A spindle motor's front ball bearing sits in an aluminium hub that can reach 100 °C. Something must keep its seat true and tight there; 3,000 are needed a year.

- Bearing: 62 outside, 16 wide, carrying 1,270 N radially at up to 10,000 rpm. Its seat is 62 H6.
- The hub's shoulder lies 18 deep from its rear face. The bearing rests on it, so its rear face ends 2 below the hub's.
- The hub is 92 outside, with four M5 threads in its rear face on a 78 circle. They hold a retainer, whose nose enters the seat and clamps the bearing's outer ring against the shoulder. The hub's bore can be cut to suit this part.
- The seat must run true to a spigot turned on the same casting.
- The part goes in from the rear, and so does the bearing.

Over 80 K an aluminium seat of 62 would grow about 0.05 more than the bearing and let its outer ring creep. The seat therefore has to be steel. I turn a plain ring from C45 tube, 18 long, so that it fills the hub's bore down to the shoulder.

Outside it is 68.11 for a 68 bore. That leaves a wall of about 3 and stays clear of the M5 threads, whose inner edges lie on a 73 circle. The fit is 0.08 to 0.14 tight. Between 20 and 100 °C the hub outgrows the ring by about 0.055, and the flattening of two turned faces of Rz 6 takes about 0.01. The slackest pair thus keeps about 0.015 when hot. A ring of 68.09 would have only 0.005 left before the flattening, and could come loose. In the tightest pair the hub's hoop stress stays near 70 MPa.

The ring also springs open as the hub's squeeze eases. Ring and hub are about equally stiff, so the ring's bore takes up half of the 0.055 and grows about 0.03 more than the bearing. Steel thus nearly halves the slackening but doesn't end it, and the retainer's clamp has to keep the outer ring from creeping.

Shrinking closes and distorts a thin ring. It goes in with stock in its bore and is bored to 62.01 in place, in one chucking with the spigot. The inner end has a 1 mm outside chamfer to lead it into the hub, and the rear end a 0.8 chamfer to lead in the bearing.

The part in build123d (millimetres):

```python
"""Front sleeve. Steel seat for the locating bearing; shrunk in rather than cast in, and then bored"""

import math
from build123d import *

BEARING_D = 62
BEARING_W = 16
X_FRONT_BEARING = -32
X_HUB_END = -34
FRONT_SLEEVE_D = 68
SLEEVE_SHRINK = 0.11  # mean interference with the hub at 20 C; the slackest pair still grips at 100 C
FRONT_SLEEVE_BORE = BEARING_D + 0.01


def chamfered(contour):
    """A contour with each chamfer written out as its two corners."""
    out = []
    for k, p in enumerate(contour):
        if len(p) != 3:
            out.append(p)
            continue
        for q in (contour[k - 1], contour[(k + 1) % len(contour)]):
            dr, dz = (q[0] - p[0]) / 2, q[1] - p[1]
            f = p[2] / math.hypot(dr, dz)
            out.append((p[0] + 2 * dr * f, p[1] + dz * f))
    return out


def half_section(contour):
    corners = chamfered(contour)
    with BuildSketch(Plane.XZ) as section:
        with BuildLine():
            Polyline(*[(p[0] / 2, p[1]) for p in corners], close=True)
        make_face()
        for p in corners:
            if len(p) == 4:
                fillet(section.vertices().sort_by_distance((p[0] / 2, p[1], 0))[0], p[3])
    return section.sketch


FRONT_SLEEVE_L = X_FRONT_BEARING + BEARING_W - X_HUB_END
FRONT_SLEEVE = [(FRONT_SLEEVE_BORE, 0, 0.8), (FRONT_SLEEVE_D + SLEEVE_SHRINK, 0, 0.3), (FRONT_SLEEVE_D + SLEEVE_SHRINK, FRONT_SLEEVE_L, 1), (FRONT_SLEEVE_BORE, FRONT_SLEEVE_L, 0.5)]

with BuildPart() as sleeve:
    revolve(half_section(FRONT_SLEEVE), Axis.Z)

result = sleeve.part
```
